Design the right feeler of a toy bee. It stands on the crown of the head, flashes from a lamp inside it, and is the first thing a child grabs.

Datum: the lamp's upright axis and the upper face of the lamp board.

- Lamp: 3 mm across with a 3.8 mm foot ring, from 6.5 to 11.7 mm above the board.
- The crown's outside is 7.4 mm up; its opening is 8.5 mm wide round the lamp.
- Under the crown, ribs leave 3.1 mm above the board over a length of 14.3 mm. The left feeler begins 4.3 mm inboard.
- A screw tube runs front to back, 8.7 mm outboard and 7.1 mm below the datum. It grows from 6.5 to 7.2 mm across over 14 mm.
- The flange of the bee's eye passes outboard of that tube, 5.4 mm from the tube's axis at the front end of the 14 mm and 7.3 mm at the rear end.
- The lamp board ends 2.2 mm outboard.
- A 90 N pull must not free it, and it must not hurt a face.
- Height limit 37 mm above the board. 100,000 a year.

It has to be soft, let light through and survive 90 N, so it is translucent silicone of about 70 Shore A, compression moulded in one piece.

Friction under the crown would not hold a soft foot. The foot therefore runs on into an eye round the screw tube, 10.2 mm outside and 6.9 inside. Its two walls of 1.65 by 14 mm carry the pull at 1.9 MPa. With 12.2 mm outside they would carry it at 1.2 MPa, but the front end would run 0.7 mm into the flange of the bee's eye; 10.2 mm leaves a gap of 0.3 mm there. The foot's flange is 3.4 mm thick in a 3.1 mm gap, so it is squeezed and cannot rattle.

The stalk is 8.4 mm across at the root, where a stepped hole takes the lamp: 4 mm for its ring, then 3.1 mm for its body. Above that it thins to 5.8 mm, where 90 N gives 3.4 MPa; this is the section to test. It arches outward and forward, and ends in a 14 mm ball, so that no thin tip can poke an eye. Three faint rings are decoration.

CAD program (FreeCAD, mm):

```python
"""Right antenna, in the head's frame: x points to the rear, y to the right, and z is the height above the floor.
The brief's datum lies at x = 0, y = 4.3, z = 127.6."""

import FreeCAD as App
import Part
from FreeCAD import Vector

HEAD_SCREWS = [(-13, 120.5), (13, 120.5), (-26, 82), (26, 82)]
ROOT_Y, ROOT_D, BALL_D, ANTENNA_SWEEP = 4.3, 8.4, 14, 28
ROOT_Z = 127.6
ROOT_FLANGE_L = 14
ROOT_FLANGE_H = 3.4
ROOT_EYE_D, ROOT_EYE_BORE = 10.2, 6.9  # round a screw tube of the head, and 0.3 clear of the flange of the bee's eye
ANTENNAE = {  # outward, height, diameter; the last is the ball's middle
    -1: [(0, 135, ROOT_D), (0.5, 143, 7.6), (2.2, 151, 6.4), (5.2, 155.8, 5.8), (10, 156.8, 6), (16, 155.9, 6.6), (23, 153.9, 7), (29.5, 151.6, 7)],
    1: [(0, 135, ROOT_D), (1.5, 144.5, 7.6), (4.6, 153.4, 6.4), (9.8, 158.6, 5.8), (16, 157.3, 6), (21.8, 151, 6.8), (25.6, 143.2, 7.2), (27.5, 134.5, 7.2)]}
ANTENNA_RINGS = (0.56, 0.66, 0.76)
LAMP_RISE = 6.5


def turned(profile, place):
    """A solid of revolution through (radius, height) points, standing at a placement."""
    points = [Vector(r, 0, z) for r, z in profile]
    section = Part.Face(Part.makePolygon(points + points[:1]))
    solid = section.revolve(Vector(0, 0, 0), Vector(0, 0, 1), 360)
    solid.Placement = place
    return solid


def root_place(side):
    return App.Placement(Vector(0, side * ROOT_Y, ROOT_Z),
                         App.Rotation(Vector(0, 0, 1), side * (90 + ANTENNA_SWEEP)))


def antenna_foot(side):
    """A flange under the crown, and an eye through which one of the head's screws passes in its tube"""
    (y, z), r, top = HEAD_SCREWS[1], ROOT_EYE_D / 2, ROOT_Z + ROOT_FLANGE_H
    strap = [(0, ROOT_Z), (y - r + 0.2, ROOT_Z), (y - r + 0.2, z), (y + r / 2, z), (y + r / 2, z + r - 1.2), (y - 0.6 * r, top), (0, top)]  # the top corner stays under the falling crown
    x = -ROOT_FLANGE_L / 2
    points = [Vector(x, side * u, v) for u, v in strap]
    foot = Part.Face(Part.makePolygon(points + points[:1])).extrude(Vector(ROOT_FLANGE_L, 0, 0))
    eye = Vector(x, side * y, z)
    foot = foot.fuse(Part.makeCylinder(r, ROOT_FLANGE_L, eye, Vector(1, 0, 0)))
    foot = foot.cut(Part.makeCylinder(ROOT_EYE_BORE / 2, ROOT_FLANGE_L, eye, Vector(1, 0, 0)))
    return foot.removeSplitter()


side = 1

rows = [(0, ROOT_Z + 1, ROOT_D), *ANTENNAE[side]]
points = [Vector(u, 0, z - ROOT_Z) for u, z, _ in rows]
curve = Part.BSplineCurve()
curve.interpolate(points)
path = curve.toShape()
start, length = curve.FirstParameter, curve.length()
# shares of the path's length at which the diameters are given
marks = [0, *(curve.length(start, curve.parameter(p)) / length for p in points[1:-1]), 1]


def station(t):
    """The diameter and the placement, z along the path, at a share t of its length"""
    k = min(sum(m <= t for m in marks), len(marks) - 1)
    d = rows[k - 1][2] + (rows[k][2] - rows[k - 1][2]) * (t - marks[k - 1]) / (marks[k] - marks[k - 1])
    u = curve.parameterAtDistance(t * length, start)
    x_dir, z_dir = Vector(0, 1, 0), path.tangentAt(u)
    return d, App.Placement(path.valueAt(u), App.Rotation(x_dir, z_dir.cross(x_dir), z_dir, "ZXY"))


circles = []
for k in range(21):
    d, place = station(k / 20)
    circle = Part.Wire([Part.makeCircle(d / 2)])
    circle.Placement = place
    circles.append(circle)
stalk = Part.makeLoft(circles, True, False, False, 8)

ball = Part.makeSphere(BALL_D / 2)
ball.Placement = station(1)[1]
stalk = stalk.fuse(ball)
for d, place in map(station, ANTENNA_RINGS):
    stalk = stalk.fuse(turned([(0, -0.7), (d / 2 - 0.3, -0.7), (d / 2 + 0.14, -0.15), (d / 2 + 0.14, 0.15), (d / 2 - 0.3, 0.7), (0, 0.7)], place))
stalk.Placement = root_place(side)

feeler = stalk.fuse(antenna_foot(side))
feeler = feeler.cut(turned([(0, 0), (2, 0), (2, LAMP_RISE + 1.1), (1.55, LAMP_RISE + 1.1), (1.55, LAMP_RISE + 5.6), (0, LAMP_RISE + 5.6)], root_place(side)))  # takes a 3 mm lamp

result = feeler
Part.show(result)
```
